This part holds the heating element in the door half of a split tube furnace, once in each of two zones. Measure from the tube's axis, in the parting plane, at the zone's divider end.

It fills the half zone flush to its linings: 82 mm to each side, 82 mm back and 84 mm along the axis, where a cap closes it. A 120 mm bore stays free round the tube.

The element is one 1.2 mm wire in eight coils parallel to the axis, 15.2 mm outside, on a 71 mm radius, from 11.25° in steps of 22.5°. Links join the coils in pairs at the cap end, and pair to pair at the divider end. The tails leave backward, 76.6 mm to each side and 3 mm from the divider end. From 30 mm behind the parting plane, each runs on as a 3 mm lead-out rod, welded to the wire. Separate 15 mm ribs will be cemented between the coils of each pair.

The element gives 0.9 kW, its wire may reach 1,250 °C, and no coil may slump. Yearly need: 80.

The holder must insulate, grip hot coils and still let the finished element in. It is ceramic fibre board, machined dry.

The element slides in endwise from the divider end. Its cap-end links would be stopped by a wall between two coils, so each pair shares one pocket, 16 mm wide. There are four pockets, and the ribs part them afterwards into eight channels.

Each channel then opens to the bore by a slot about 8 mm wide. Heat gets out, but a 15.2 mm coil cannot fall through. The pockets' backs lie 78.7 mm from the axis and the coils' backs at 78.6 mm, so cement beds every turn against solid board.

Grooves 4 mm wide and 6 mm deep in the divider end take the remaining links and lead both tails out at the back. The thinnest board outside a pocket is 82 − 77.3 = 4.7 mm, and the linings back it up.

The model, in CadQuery:

```python
"""Muffle."""

from math import atan2, cos, degrees, dist, radians, sin
import cadquery as cq

SIDES = (-1, 1)
CHAMBER_D = 120
CHAMBER_H = 200
DIVIDER_T = 16
MUFFLE = 82
ZONE_CAP_T = 8
MUFFLE_H = (CHAMBER_H - DIVIDER_T) / 2 - ZONE_CAP_T
COILS, CHANNEL_MOUTH, POCKET_MOUTH = 8, 8, 20
COIL_ANGLES = [180 * (k + 0.5) / COILS for k in range(COILS)]
COIL_R = 71
COIL_D = 14
COIL_END = 3
CHANNEL_D = 16
CHANNEL_R = COIL_R - 0.3
POCKET_ANGLES = [(a + b) / 2 for a, b in zip(COIL_ANGLES[::2], COIL_ANGLES[1::2])]
TAIL_X = COIL_R * cos(radians(COIL_ANGLES[0])) + COIL_D / 2
LINK_GROOVE = 4


def polar(r, angle):
    return r * cos(radians(angle)), r * sin(radians(angle))


def coil_links():
    """The straight wire behind neighbouring coils, at the near end."""
    links = []
    for a, b in zip(COIL_ANGLES[1::2], COIL_ANGLES[2::2]):
        u, v = polar(COIL_D / 2, (a + b) / 2)
        links.append([(x + u, y + v) for x, y in (polar(COIL_R, a), polar(COIL_R, b))])
    return links


def coil_tail(side, end):
    """From the back of an outermost coil sideways, round a corner, and into its lead-out."""
    x, y = polar(COIL_R, COIL_ANGLES[0])
    return [(side * u, v) for u, v in ((x, y + COIL_D / 2), (TAIL_X, y + COIL_D / 2), (TAIL_X, end))]


def muffle_grooves():
    """The wire's ways in a muffle's near end."""
    tails = [coil_tail(s, MUFFLE + LINK_GROOVE) for s in SIDES]
    return coil_links() + [stretch for tail in tails for stretch in zip(tail, tail[1:])]


def channel_mouths():
    """The ends of the slots that open the channels to the chamber."""
    return [(polar(CHANNEL_R, a), polar(CHAMBER_D / 2 - 1, a)) for a in COIL_ANGLES]


def pockets():
    """The middles of each two channels that are joined."""
    return [(polar(CHANNEL_R, a), polar(CHANNEL_R, b)) for a, b in zip(COIL_ANGLES[::2], COIL_ANGLES[1::2])]


def pocket_mouths():
    """Where each pocket is opened to the chamber, between its two channels' mouths."""
    return [polar(CHAMBER_D / 2, a) for a in POCKET_ANGLES]


def slot_between(start, end, width, height):
    """A round-ended slot from z = 0 up, with its end arcs centred on two points."""
    (x0, y0), (x1, y1) = start, end
    return (
        cq.Workplane("XY")
        .center((x0 + x1) / 2, (y0 + y1) / 2)
        .slot2D(dist(start, end) + width, width, degrees(atan2(y1 - y0, x1 - x0)))
        .extrude(height)
    )


def make_muffle():
    """Half of one zone: four pockets, which their ribs part into eight keyhole channels, and grooves at z = 0 for the element's links and tails."""
    piece = (
        cq.Workplane("XY")
        .box(2 * MUFFLE, MUFFLE, MUFFLE_H, centered=(True, False, False))
        .cut(cq.Workplane("XY").circle(CHAMBER_D / 2).extrude(MUFFLE_H))
    )
    for mouth in pocket_mouths():
        piece = piece.cut(cq.Workplane("XY").center(*mouth).circle(POCKET_MOUTH / 2).extrude(MUFFLE_H))
    for width, slots in ((CHANNEL_D, pockets()), (CHANNEL_MOUTH, channel_mouths())):
        for start, end in slots:
            piece = piece.cut(slot_between(start, end, width, MUFFLE_H))
    for start, end in muffle_grooves():
        piece = piece.cut(slot_between(start, end, LINK_GROOVE, 2 * COIL_END))
    return piece


result = make_muffle()
```
